We need the rear wall of a wooden blanket chest, 600 a year, for heated bedrooms. Measure x from its middle and height from the ground.

- The end walls, 18 mm thick with level grain, butt against its inner face, centred at x = ±375. It covers their edges. Each brings four 8 mm dowels, 12 mm proud, at heights 52, 162, 272 and 382.
- A 12 mm floor, underside at 20, enters it by 7 mm.
- An 80 mm high plinth covers its foot and both its ends. Four 4 mm countersunk screws pass out to the plinth at x = ±100 and ±300, height 62.
- The lid rests on it at height 417.
- Two hinge leaves at x = ±272 have 3.5 mm screws at heights 397, 369 and 341, reaching 14 mm in. Each leaf brings up to 400 N downward.
- A sitter puts up to 1,000 N on the top edge.
- It must provide two air openings of at least 650 mm² each, 150 mm or more apart.

This wall carries little stress but has many neighbours, so it is one flat panel: 18 mm edge-glued pine, 768 × 417 mm, sized, grooved and drilled on a router. Its grain runs level like that of the ends, so the glued corners swell together.

The floor's groove is 12.4 mm wide and 8 mm deep, which leaves 1 mm beyond the floor's edge. It runs straight through, as the plinth hides its ends. Dowel holes are 13 mm deep, with 1 mm for glue and 5 mm of wood behind. Plinth screws get 4.5 mm holes, countersunk from inside so that bedding doesn't catch.

Hinge pilots are 2.5 mm wide and 15 mm deep, and stop 3 mm short of the inside. The vents are two 30 mm holes, 707 mm² each, with 170 mm between them. Their centres lie 57 mm below the rim, above all but a full load. The rim and the outer upright edges are eased to 2 mm.

The model, in FreeCAD:

```python
"""Back, lying on its inner face: x runs from its middle, y is the height from the ground, and the outer face is z = 0."""

import FreeCAD as App
import Part
from FreeCAD import Vector

LID_L = 800
HEIGHT = 435
PANEL = 18
OVERHANG = 16  # at the front and the ends
EASE = 2  # radius of the exposed edges
BODY_L = LID_L - 2 * OVERHANG
WALL_H = HEIGHT - PANEL
INNER_L = BODY_L - 2 * PANEL
FLOOR_Z, FLOOR_T, FLOOR_IN = 20, 12, 7  # the floor is glued in a groove of the four walls
GROOVE_W, GROOVE_DEEP = FLOOR_T + 0.4, FLOOR_IN + 1
VENT_D, VENTS = 30, [(x, 360) for x in (-100, 100)]  # in the back, over the 650 mm2 each of EN 71-1
DOWEL_D = 8
DOWEL_IN = 12
FACE_BORE = DOWEL_IN + 1
DOWEL_ZS = [52 + 110 * i for i in range(4)]
DOWELS = [(s * (INNER_L + PANEL) / 2, z) for s in (1, -1) for z in DOWEL_ZS]
PILOT_D, PILOT_DEEP, CLEAR_D, SINK_D = 2.5, 15, 4.5, 8
LONG_XS = (-300, -100, 100, 300)
PLINTH_Z = 62
SHEET = 2
PIN_D = 4
BORE_R = PIN_D / 2 + 0.25  # with room for the powder coat
KNUCKLE_R = BORE_R + SHEET
HINGE_XS = (-272, 272)
AXIS_Z = HEIGHT + KNUCKLE_R
LEAF_SCREWS = [(0, -s) for s in (42, 70, 98)]
BACK_PILOTS = [(x, AXIS_Z + y) for x in HINGE_XS for _, y in LEAF_SCREWS]


def row(xs, y):
    return [(x, y) for x in xs]


def bores(points, d, z, length):
    """Cylinders that rise from the height z."""
    return [Part.makeCylinder(d / 2, length, Vector(x, y, z)) for x, y in points]


def is_exposed(edge):
    """Whether the edge is a long one at the top or an upright one of the outer face."""
    c = edge.CenterOfMass
    at_top = abs(c.x) < 1e-6 and abs(c.y - WALL_H) < 1e-6
    at_end = abs(c.y - WALL_H / 2) < 1e-6 and abs(c.z) < 1e-6
    return at_top or at_end


# A wall with its eased rim, the floor's groove and the holes for the plinth.
groove = Part.makeBox(BODY_L, GROOVE_W, GROOVE_DEEP, Vector(-BODY_L / 2, FLOOR_Z, -PANEL))
wall = Part.makeBox(BODY_L, WALL_H, PANEL, Vector(-BODY_L / 2, 0, -PANEL))
wall = wall.makeFillet(EASE, [e for e in wall.Edges if is_exposed(e)])
wall = wall.cut(groove)

plinth_screws = row(LONG_XS, PLINTH_Z)
sinks = [
    Part.makeCone(SINK_D / 2, 0, SINK_D / 2, Vector(x, y, -PANEL))  # 90 degrees
    for x, y in plinth_screws
]
wall = wall.cut(bores(plinth_screws, CLEAR_D, -PANEL, PANEL)).cut(sinks)

long_wall = wall.cut(
    bores(DOWELS, DOWEL_D, -PANEL, FACE_BORE)
    + bores(BACK_PILOTS, PILOT_D, -PILOT_DEEP, PILOT_DEEP)
)

back = long_wall.cut(bores(VENTS, VENT_D, -PANEL, PANEL))

result = back
Part.show(result)
```
